We need an adapter between a worm gearbox and the cast truck at one end of a saw's bridge. Sixty a year.

Take the axis of the gearbox's output as datum; a 35 mm shaft runs through it, held in bearings of its own. The truck's flat outer face reaches from 28 below the axis to 252 above. It has four M12 threads, 25 deep, at 102 and 202 above the axis and 80 to either side.

The gearbox flange is 260 wide, from 104 below the axis to 60 above, and 25 thick. It has an 85 mm spigot, 5 long, and four 11 mm holes: two 20 above the axis at ±116, two 85 below it at ±80. Its hollow shaft rides on the 35 mm shaft.

Gearbox and motor weigh 34 kg, and the torque peaks at 505 N m. It gets wet.

The lower gearbox screws sit 57 below the truck's edge, with no iron behind them, so the two can't be bolted together directly. A flat plate bridges that: S235, 20 thick, plasma-cut, then drilled and tapped.

It is 280 wide and runs from 108 below the axis to 230 above, which backs the whole flange and leaves 28 outside the top screws. Its corners are rounded 20.

The gearbox screws go into M10 threads in the plate. Through a 25 mm flange, a 40 mm screw gets 15 of thread, one and a half diameters, and stays inside the plate.

The centre hole is 87 for an 85 spigot, on purpose. The gearbox is already centred by the shaft it rides on, and a close spigot would fight the bearings.

The truck's screws lie about 94 from their common centre, so peak torque puts 505 / (4 x 0.094) = 1.3 kN on each M12.

CAD program (OpenSCAD, mm):

```openscad
// Drive plate. The origin lies on the gearbox's axis, in the truck's face; x points up and z toward the gearbox.

$fn = 96;
eps = 0.01;

clearance_12 = 13.5;  // ISO 273, medium
cut_play = 2;
gear_spigot_d = 85;
gear_holes = [[20, -116], [20, 116], [-85, -80], [-85, 80]];
adapter_w = 280;
adapter_low = 108;
adapter_high = 230;
adapter_t = 20;
adapter_r = 20;
adapter_holes = [for (x = [102, 202], y = [-80, 80]) [x, y]];

// Through holes at each of the places.
module holes(d, depth, places) {
    for (p = places)
        translate([p[0], p[1], -eps])
            cylinder(d = d, h = depth + 2 * eps);
}

module oblong(w, h, r) {
    offset(r = r)
        offset(delta = -r)
            square([w, h], center = true);
}

difference() {
    linear_extrude(adapter_t)
        translate([(adapter_high - adapter_low) / 2, 0])
            oblong(adapter_high + adapter_low, adapter_w, adapter_r);

    holes(gear_spigot_d + cut_play, adapter_t, [[0, 0]]);
    holes(clearance_12, adapter_t, adapter_holes);
    holes(10, adapter_t, gear_holes);
}
```
